A greenhouse trolley counts its travel with an inductive sensor that watches a lobed steel wheel on an axle. This part holds the sensor under the frame. Measure from the axle's centre.

- Sensor: M12 × 1 body, 62 mm long, with two nuts of 18 mm across flats. It lies parallel to the axle, 30 mm above its centre.
- Its face stands 1 mm from the lobed wheel and switches at up to 2 mm. The gap must be adjustable.
- Frame: mild steel square tube, 25.4 mm wide, straight above the axle. Its underside is 93.9 mm up.
- The axle is 28.6 mm thick and turns.
- A knock of 50 N on the sensor, along its axis, mustn't push it into the wheel.
- Wet floor, fertiliser and spray.
- 60 a year.

The tab is a flat strip of S235, laser-cut, welded to the frame tube's underside and powder-coated with the frame. No fold is needed, because the sensor's axis is square to the plate.

The strip is 25.4 mm wide, like the tube above it, which leaves room round the 18 mm nuts. It runs 63.9 mm from the sensor's centre up to the tube. Its lower end is a half circle of 12.7 mm radius, 3 mm clear of the turning axle.

Stiffness settles the thickness. At 4.76 mm, a 50 N knock bends the tab by 50 × 63.9³ / (3 × 210,000 × 228) = 0.09 mm. At 2 mm it would bend by 1.2 mm and the sensor would strike the wheel.

The hole is 12.5 mm, plain. The two nuts clamp the plate between them and set the gap.

The part in build123d (millimetres):

```python
"""Sensor tab. Its origin is at the middle of the sensor's hole, 30 above the axle's centre; y points up to the frame tube, and z away from the lobed wheel."""

from build123d import *

CUT = Mode.SUBTRACT
PLATE = 4.76
TUBE = 25.4
HALF = TUBE / 2
CLEAR = {3: 3.4, 4: 4.5, 5: 5.5, 6: 6.6, 8: 9, 10: 11, 12: 12.5, 14: 15.5, 16: 16.5, 22: 22.5, 30: 30.5}
RING_Z = 222
CROSS_TOP = RING_Z - HALF
CROSS_UNDER = CROSS_TOP - TUBE
AXLE_Z = 90
PULSE_R = 30

with BuildPart() as piece:
    with BuildSketch():
        Circle(HALF)
        Rectangle(TUBE, CROSS_UNDER - AXLE_Z - PULSE_R, align=(Align.CENTER, Align.MIN))
        Circle(CLEAR[12] / 2, mode=CUT)
    extrude(amount=PLATE)

result = piece.part
```
